- Short shaft in a robot wrist that joins a mitre gear to a spur gear. Two are used in each robot, in like surroundings.
- Distances along the shaft from the point where the mitre gears' axes cross: mitre gear 16 to 32 mm; ball bearings 39 to 50 and 64 to 75, with a loose spacer between; a 2 mm shim; spur gear 77 to 98.
- All bores are 15 mm, and both gears have 5 mm keyways.
- The housing's passage between mitre gear and first bearing is 28 mm wide.
- The spur gear, shim, bearings and spacer must be clamped as one stack from the spur gear's end.
- Worst torque: 6.8 N m rated, 17 N m peak, in both directions.
- Grease-filled housing.
- Quantity: 200 a year.

One shaft fits both places, so it is sized for the higher torque. At 17 N m a 15 mm shaft sees about 26 MPa in torsion before the key seats are counted. The key seats are harder worked: 2.3 kN on 2.6 by 7 mm of flat flank is about 125 MPa, which C45 bears without hardening.

It is turned from bar, 81.5 mm long. A collar 20 mm in diameter and 7 mm wide fills the space from 32 to 39 mm. One side sets the mitre gear's position and the other stops the first bearing.

The shaft ends 0.5 mm inside the spur gear's face. An M6 screw in its end, with a washer, therefore presses on the gear and clamps the whole stack against the collar.

Both key seats are on one side, 12 mm long and 3 mm deep.

The part in build123d (millimetres):

```python
"""Cross shaft. It lies along z; z = 0 is its end in the mitre gear, 16 mm from the point where the mitre gears' axes cross."""

import math
from typing import NamedTuple
from build123d import *

X = Vector(1, 0, 0)
Y = Vector(0, 1, 0)
CUT = Mode.SUBTRACT
G_QUARTER = 13.16  # pipe thread G1/4, ISO 228
PITCH = {3: 0.5, 4: 0.7, 5: 0.8, 6: 1, 8: 1.25, 10: 1.5, 12: 1.75, 16: 2, 20: 2.5, 24: 3, G_QUARTER: 1.337}
TAP_DRILL = {3: 2.5, 4: 3.3, 5: 4.2, 6: 5, 8: 6.8, 10: 8.5, 12: 10.2, 16: 14, 20: 17.5, 24: 21, G_QUARTER: 11.8}
TIGHT = 0.011
KEY_W, KEY_L, KEY_DEPTH = 5, 12, 3  # DIN 6885 A
WASHERS = {8: (8.4, 16, 1.6), 10: (10.5, 20, 2), 12: (13, 24, 2.5), 20: (21, 37, 3)}  # ISO 7089, hardened to 300 HV


class Screws(NamedTuple):
    """A set of like screws: each place is under a head, and grip is what lies between head and thread."""

    m: int
    length: int
    grip: float
    places: list
    kind: str = "ISO4762"

    def on(self, *frames):
        return self._replace(places=[frame * place for frame in frames for place in self.places])

    def within(self, frame):
        return self.on(frame.inverse())

    def washered(self):
        """The same screws, each raised on a washer."""
        thick = WASHERS[self.m][2]
        return self._replace(grip=self.grip + thick, places=[place * Pos(0, 0, thick) for place in self.places])

    @property
    def backs(self):
        """Where each screw comes out of what it grips."""
        return [place * Pos(0, 0, -self.grip) * Rot(180, 0, 0) for place in self.places]

    @property
    def depth(self):
        return self.length - self.grip + max(2, math.ceil(1.5 * PITCH[self.m]))


SHAFT_D = 15
CROSS_KEYS = (8, 72)
CROSS_FROM, CROSS_L, CROSS_SEAT, CROSS_END = 16, 81.5, 39, 98  # the gear stands past the shaft's end, so that its screw clamps the bearings too
GEAR_SCREW = Screws(6, 12, 2.5, [Pos(0, 0, CROSS_END + 2)], "ISO7380")


def outline(points):
    """A face through corners (x, y) or (x, y, radius)."""
    ends = []
    for before, here, after in zip([points[-1], *points], points, [*points[1:], points[0]]):
        corner = Vector(*here[:2])
        if len(here) == 2:
            ends.append((corner, None, corner))
            continue
        u, v = ((Vector(*p[:2]) - corner).normalized() for p in (before, after))
        half = math.acos(u.dot(v)) / 2
        run = here[2] / math.tan(half)
        ends.append((corner + u * run, corner + (u + v).normalized() * (here[2] / math.sin(half) - here[2]), corner + v * run))
    edges = []
    for (start, middle, end), following in zip(ends, [*ends[1:], ends[0]]):
        if middle is not None:
            edges.append(Edge.make_three_point_arc(start, middle, end))
        if (following[0] - end).length > 1e-6:
            edges.append(Edge.make_line(end, following[0]))
    return Face(Wire(edges))


def oblong(x0, x1, y0, y1, r=0):
    return outline([(*p, r) if r else p for p in ((x0, y0), (x1, y0), (x1, y1), (x0, y1))])


def across(axis, at):
    """The sketch plane square to an axis: (y, z) across X, (x, z) across Y, (x, y) across Z."""
    return Plane.YZ.offset(at) if axis is X else Plane.XZ.offset(-at) if axis is Y else Plane.XY.offset(at)


def prism(face, axis, start, end, mode=Mode.ADD):
    extrude(across(axis, start) * face, end - start, dir=axis, mode=mode)


def turned(profile, *places, mode=Mode.ADD):
    """A profile of (radius, z) revolved about the z axis of each place."""
    solid = Solid.revolve(Plane.XZ * outline(profile), 360, Axis.Z)
    add([place * solid for place in places or [Pos()]], mode=mode)


def boss(d, z0, z1, *places, mode=Mode.ADD):
    turned([(0, z0), (d / 2, z0), (d / 2, z1), (0, z1)], *places, mode=mode)


def bore(d, z0, z1, *places):
    boss(d, z0, z1, *places, mode=CUT)


def sleeve(inner, outer, z0, z1, c=0):
    """The profile of a ring, with its four edges chamfered by c."""
    a, b = inner / 2, outer / 2
    if not c:
        return [(a, z0), (b, z0), (b, z1), (a, z1)]
    hole = [(a + c, z1), (a, z1 - c), (a, z0 + c), (a + c, z0)] if inner else [(0, z1), (0, z0)]
    return [(b - c, z0), (b, z0 + c), (b, z1 - c), (b - c, z1), *hole]


def tap(screws, through=0):
    """Tapped holes for the screws: blind, with the tap drill running on three pitches, or through a wall of that thickness."""
    top, r, core = -screws.grip, screws.m / 2, TAP_DRILL[screws.m] / 2
    if through:
        bore(screws.m, top - through, top, *screws.places)
        return
    end = top - screws.depth
    floor = end - 3 * PITCH[screws.m]
    turned([(0, top), (r, top), (r, end), (core, end), (core, floor), (0, floor - 0.6 * core)], *screws.places, mode=CUT)


def key_seats(d, heights):
    for z in heights:
        prism(oblong(-KEY_W / 2, KEY_W / 2, z - KEY_L / 2, z + KEY_L / 2, KEY_W / 2), X, d / 2 - KEY_DEPTH, d, CUT)


with BuildPart() as shaft:
    turned(sleeve(0, SHAFT_D + TIGHT, 0, CROSS_L, 0.5))
    boss(20, 32 - CROSS_FROM, CROSS_SEAT - CROSS_FROM)
    key_seats(SHAFT_D, CROSS_KEYS)
    tap(GEAR_SCREW.within(Pos(0, 0, CROSS_FROM)))

result = shaft.part
```
